This is the instrument platform of a small survey boat, 20 a year, used in rain and spray. Take the middle of its aft edge as datum, x to starboard and y forward. Four corner bars underneath take M5 screws at x ±370 and ±400, y 15, 45, 150, 340, 445 and 475; legs stand under them at x ±390, y 82.5 and 407.5. Glued tubes, 25.4 wide and 12.7 high with 1.6 mm walls, stiffen the front and aft edges between the bars. On top come a lidar mast at (-335, 88) with an M8 screw and two 3 mm dowels 16 mm apart, a receiver on a 5/8-11 stud at (322, 101), an M12 aerial at (0, 370), and a box on M4 bolts at x ±104, y 111 and 207. Two 50 × 56 mm aerials sit at (±382, 255). Cables pass at (-181, 154) and (158, 160). It carries 100 N at its middle.

The outer aerials set the width: their edges reach 407 mm from the middle, so the plate is 820 mm wide. It is 490 mm long, which leaves 15 mm beyond the last screws.

Flat 5052-H32 sheet, 3.42 mm thick, resists wet weather, and one laser program cuts the outline and most holes. Over the 780 mm between legs, 100 N would bend the sheet alone by about 9 mm. With the two edge tubes it is about 4 mm, even if tube and sheet don't bend as one: 2.6 mm in the tubes and 1.4 mm in the sheet between them. The tubes end at the corner bars and hang from the sheet by their glue alone, so where it lets go, their help is lost.

The mast's dowel holes are too fine for the laser. They are reamed to 3.03 mm in a jig. The 0.03 mm of play over 16 mm lets the mast turn by only 0.1 degree each way at this joint.

The cable holes are 20 and 9 mm, for grommets. Corners have a 4 mm radius, and powder coat covers the plate with the fits masked.

The part in CadQuery (millimetres):

```python
"""Deck plate."""

import cadquery as cq

DECK_W, DECK_L, DECK_T = 820, 490, 3.42
BAR_SCREW_X, BAR_SCREW_Y = (370, 400), (15, 45, 150)
MAST_X = -335
MAST_Y = 88
MAST_DOWEL_X = 8
MAST_DOWEL_FIT = 3.03
STUD_HOLE = 16.5
RECEIVER_AT = (322, 101)
DOME_AT = (0, 370)
DECK_CABLE_HOLES = [(-181, 154, 20), (158, 160, 9)]
BOX_Y = 159
BOX_L = 180
END_BOLT = (14, 48)
CLEAR = {3: 3.4, 4: 4.5, 5: 5.5, 6: 6.6, 8: 9}
SIDES = (1, -1)  # starboard, port

DECK_SCREWS = [(side * x, y) for side in SIDES for x in BAR_SCREW_X for y in (*BAR_SCREW_Y, *(DECK_L - v for v in BAR_SCREW_Y))]
BOX_BOLTS = [(side * (BOX_L / 2 + END_BOLT[0]), BOX_Y + way * END_BOLT[1]) for side in SIDES for way in SIDES]
MAST_DOWELS = [(side * MAST_DOWEL_X, 0) for side in SIDES]
DECK_HOLES = [*((x, y, CLEAR[5]) for x, y in DECK_SCREWS), *((x, y, CLEAR[4]) for x, y in BOX_BOLTS), *DECK_CABLE_HOLES,
              *((MAST_X + x, MAST_Y + y, MAST_DOWEL_FIT) for x, y in MAST_DOWELS), (MAST_X, MAST_Y, CLEAR[8]), (*RECEIVER_AT, STUD_HOLE), (*DOME_AT, 12.5)]

part = (
    cq.Workplane("XY")
    .box(DECK_W, DECK_L, DECK_T, centered=(True, False, False))
    .edges("|Z")
    .fillet(4)
    .faces(">Z")
    .workplane(origin=(0, 0, DECK_T))
)
for x, y, d in DECK_HOLES:
    part = part.pushPoints([(x, y)]).hole(d)

result = part
```
